- Carries a track's front idler and moves it to tension the belt. Two a robot, 60 a year.
- Datum: the front wheel's axis, with x along the sloping arm toward the idler.
- It lies on the arm's inner face, which stands 10 mm outboard of the hull's side. All of it is ahead of the hull, so its own inner face is free for the screws' heads and the axle's cap.
- The arm has two M6 threads at x = 146, 12 mm each side of its centreline. A groove in its face, 10.1 wide and 3.2 deep, runs from x = 92 to its open end at 176.
- The idler's axle has a 15 mm end with a 19 mm shoulder. It sits at x = 211, and must move 3 mm in and 10 mm out. The idler's middle stands 53 mm outboard of the slide's outer face.
- An M5 bolt lies along x, 4.1 mm from the hull's side. Its head rests near the wheel's housing, its tip reaches x = 86.5, and its nut pushes outward.
- Worst load: a blow of 1,150 N on the idler, across the arm.
- Mud and water.

The slide must move along the arm yet stand firm across it. Two M6 screws in slots can clamp it, but against a blow they would have only friction. So a tongue 10 wide, 3 high and 70 long runs in the arm's groove. About 62 mm of it is straight, so 1,150 N at the idler becomes 1,150 × 111 / 62 = 2,060 N at its front end, and the screws are spared this side force. They still hold the twist: the idler's middle stands 53 mm off the slide, so the blow turns it about x with 1,150 × 0.053 = 61 N m. Measured from the slide's opposite edge, the farther screw has a lever of 12 + 21 = 33 mm and is pulled with 61,000 / 33 = 1,850 N. Tightened to 6 N m, an M6 clamps with about 5,000 N, so it holds.

The plate is 10 mm 6061, which brings its inner face level with the hull's side. It is milled from both sides, since the tongue stands on one face. The slots are 6.6 wide with 13 mm between end centres, which gives the 3 mm in and 10 out.

The rear narrows to 18 mm and ends square at x = 68, where the tension nut bears. A 5.5 mm hole, 26 deep, takes the bolt's tip. Round the axle the end has a 21 mm radius.

CAD program (OpenSCAD, mm):

```openscad
// Tension slide.

$fn = 96;

NOSE_LENGTH = 211;
AXLE_D = 15;
ARM_END_HALF = 21;
ARM_SCREW_X = 146;
ARM_SCREW_Y = 12;
// run right out, the idler takes up 19 of belt
SLIDE_T = 10;
SLIDE_START = 68;
SLIDE_IN = 3;
SLIDE_OUT = 10;
TONGUE_X = [96, 166];
TONGUE_W = 10;
TONGUE_H = 3;
TONGUE_R = 4;
TENSION_Y = 4.1;  // the tension bolt's head lies against the hull and can't turn; its nut stands ahead of the bow, in reach of a spanner
TENSION_DEPTH = 26;
CLEAR_M5 = 5.5;
CLEAR_M6 = 6.6;
SIDES = [-1, 1];
eps = 0.01;

module outline() {
    difference() {
        union() {
            polygon([
                [SLIDE_START, -9],
                [125, -ARM_END_HALF],
                [NOSE_LENGTH, -ARM_END_HALF],
                [NOSE_LENGTH, ARM_END_HALF],
                [125, ARM_END_HALF],
                [SLIDE_START, 9]
            ]);
            translate([NOSE_LENGTH, 0])
                circle(r = ARM_END_HALF);
        }
        for (s = SIDES)
            hull()
                for (x = [-SLIDE_OUT, SLIDE_IN])
                    translate([ARM_SCREW_X + x, s * ARM_SCREW_Y])
                        circle(d = CLEAR_M6);
        translate([NOSE_LENGTH, 0])
            circle(d = AXLE_D);
    }
}

// The tongue takes what strikes the idler across the arm: 1150 N there are 2100 N at its front end
module tongue() {
    translate([TONGUE_X[0], -TONGUE_W / 2, SLIDE_T - eps])
        linear_extrude(TONGUE_H + eps)
            offset(r = TONGUE_R)
                offset(delta = -TONGUE_R)
                    square([TONGUE_X[1] - TONGUE_X[0], TONGUE_W]);
}

module slide() {
    difference() {
        union() {
            linear_extrude(SLIDE_T)
                outline();
            tongue();
        }
        // tension bolt
        translate([SLIDE_START - eps, 0, TENSION_Y])
            rotate([0, 90, 0])
                cylinder(d = CLEAR_M5, h = TENSION_DEPTH + eps);
    }
}

slide();
```
